Please design the spring that holds a scissor handle folded, holds it unfolded, and acts as its end stop.

Take the point midway between the handle posts as datum, x toward the tail. The blade's tang turns on a post at (0, 5). Its two flats lie 2.8 mm from the post's centre and the corners between them reach 3.6 mm. Unfolded, a shoulder on the tang arrives at x = −2.05, from 2.6 to 4.4 mm off the post's centre, and pushes toward the tail: 440 N in normal cutting, about 1,500 N in a hard squeeze.

The handle offers a 2 mm rivet at (50.2, 5.9) and a floor 0.8 mm thick, inner face at y = 9.4, from x = 22.5 to 42.5, with 1.2 mm bends along its sides. The rivet should not carry the push. The layer is 1.5 mm thick, against the rear wall; a rocker sweeps past the inner face near the post. About 80 N on the tang at most. Quantity: 200,000 yearly.

The push decides the shape. The spring's blunt end, 1.3 mm deep at x = −2, meets the tang's shoulder. A step at x = 22.45 passes the load into the end of the handle's floor, so that the rivet is spared it. With the rivet's holes in line, the step stands 0.05 mm off the floor, and a rivet set like that would fill its hole and take the normal push first. So the handle's designer is asked for a rivet that goes in at 1.9 mm, and it is set with the spring pressed toward the tail until its step bears. In the 2 mm holes of spring and handle, that rivet lets the spring shift by 0.1 mm, twice the gap. The blunt end comes to x = −1.95 with it, and the handle opens under a degree further. The step's corner reaches 1.1 mm past the floor's inner face, so that the floor's whole 0.8 mm bears.

For holding, the bar is drawn with its face 2.0 mm from the post's centre, 0.8 mm inside the tang's flats. The tang's corners lift it about 1.5 mm, at roughly 77 N. With a 14 mm lever and a 1.5 × 2.45 mm section, that is about 720 MPa. The most comes where the bar bends over its seat, 30 mm from the post: the section there is 3.7 mm deep, but the chamfer leaves it a modulus of about 2.4 mm³, and 77 × 30 / 2.4 is about 960 MPa. 420 stainless at about 50 HRC can bear that too.

An R1 throat behind the step lengthens the bending part, and a 1.1 mm chamfer clears the rear bend. The inner face is cut back 0.2 mm near the post for the rocker. The bar is blanked, hardened, and ground only at tip and chamfer.

CAD program (OpenSCAD, mm):

```openscad
// Short blade spring.

$fn = 96;

SHEET = 0.8;  // the handle's folded sheet
BLADE_T = 1.5;  // scissor blades, rockers and their springs
PIVOT_Y = 5.0;
LONG_PIVOT = [0, -PIVOT_Y];
SHORT_TAIL = [50.2, 5.9];
TAIL_D = 2.0;
FLAT = 2.8;
// a spring's free end
TIP_X = -2.0;
TIP_DEPTH = 1.3;
ARM_DEPTH = 1.7;
PRELOAD = 0.8;
// off the inner face of a scissor spring's tip, so that it misses its neighbour's cam
RELIEF = 0.2;
RELIEF_X = 7.0;
FLOOR_X0 = 22.5;
SHORT_BACK = 10.2;
SHORT_FLOOR = SHORT_BACK - SHEET;
// a spring straddles the floor, and its step takes the cutting load: it is pressed home while the rivet is set
STEP_X = FLOOR_X0 - 0.05;
BUMP_X = 43.3;
// the step's corner lies beyond the floor, so that the floor's whole end bears
STEP_H = 1.1;
STEP_R = 0.3;
// a round throat at the step's root, which rises to the seat
THROAT_R = 1.0;
THROAT_X = 24.5;
SEAT_X = 29.5;
SEAT_CHAMFER = 1.1;  // clears the channel's bends, also at the spring's full lift

ARC_STEPS = 24;  // segments in each rounded corner
eps = 0.01;

function mirrored(corners) =
    [for (i = [len(corners) - 1 : -1 : 0]) [corners[i][0], -corners[i][1], corners[i][2]]];

// The free end of a spring that lies below its tang, as it is before the tang bends it.
function spring_tip(pivot, preload) =
    let (face = pivot[1] - FLAT + preload)
    [[TIP_X, face, 0.2], [TIP_X, face - TIP_DEPTH, 0.2], [1, face - ARM_DEPTH, 4]];

// The step and throat of a spring that lies above its floor.
function spring_step(floor_y) = [
    [STEP_X, floor_y - STEP_H, STEP_R],
    [STEP_X, floor_y + THROAT_R, THROAT_R],
    [THROAT_X, floor_y + THROAT_R, 6],
    [SEAT_X, floor_y, 4]
];

WHEEL_OVER = 1.0;  // the wheel's face runs on past the edge
BLADE_TIP = spring_tip(LONG_PIVOT, PRELOAD);
SHORT_EYE = [[55, 5.4, 0.6], [49.6, 9.0, 16]];  // fills the frame's nose, for a full wall round the rivet
SHORT_SEAT = concat(
    SHORT_EYE,
    [[BUMP_X, 10.2, 0.4], [BUMP_X, SHORT_FLOOR, 0]],
    mirrored(spring_step(-SHORT_FLOOR)),
    [[6, 9.15, 40]]
);
SHORT_BLADE_SPRING = concat(
    mirrored(BLADE_TIP),
    [[16, 7.4, 10], [22, 5.1, 6], [33, 5.9, 10], [40, 5.8, 20], [49.5, 3.1, 4]],
    SHORT_SEAT
);

function unit(v) = v / norm(v);
function point(corner) = [corner[0], corner[1]];

// The points of one corner, rounded with radius r between its neighbours.
function rounded(before, corner, after, r) =
    r == 0 ? [corner] :
    let (
        back = unit(before - corner),
        ahead = unit(after - corner),
        half = acos(back * ahead) / 2,
        inward = unit(back + ahead),
        along = unit(ahead - back),
        centre = corner + inward * r / sin(half)
    )
    [for (i = [0 : ARC_STEPS])
        let (a = (90 - half) * (2 * i / ARC_STEPS - 1))
        centre + r * (along * sin(a) - inward * cos(a))];

// A closed outline with rounded corners, each given as [x, y, radius].
module profile(corners) {
    n = len(corners);
    polygon([for (i = [0 : n - 1])
        each rounded(
            point(corners[(i + n - 1) % n]),
            point(corners[i]),
            point(corners[(i + 1) % n]),
            corners[i][2]
        )]);
}

module spring() {
    linear_extrude(BLADE_T)
        difference() {
            profile(SHORT_BLADE_SPRING);
            translate(SHORT_TAIL) circle(d = TAIL_D);
        }
}

// The chamfer on the edge of a spring that lies in the channel's rear bend
module seat_chamfer() {
    translate([STEP_X, SHORT_FLOOR, 0])
        rotate([90, 0, 90])
            linear_extrude(BUMP_X - STEP_X)
                polygon([
                    [WHEEL_OVER, SEAT_CHAMFER + WHEEL_OVER],
                    [-SEAT_CHAMFER - 0.1, -0.1],
                    [WHEEL_OVER, -0.1]
                ]);
}

module relief() {
    translate([-RELIEF_X, SHORT_FLOOR - RELIEF_X, BLADE_T - RELIEF])
        cube([2 * RELIEF_X, 2 * RELIEF_X, RELIEF + eps]);
}

difference() {
    spring();
    seat_chamfer();
    relief();
}
```
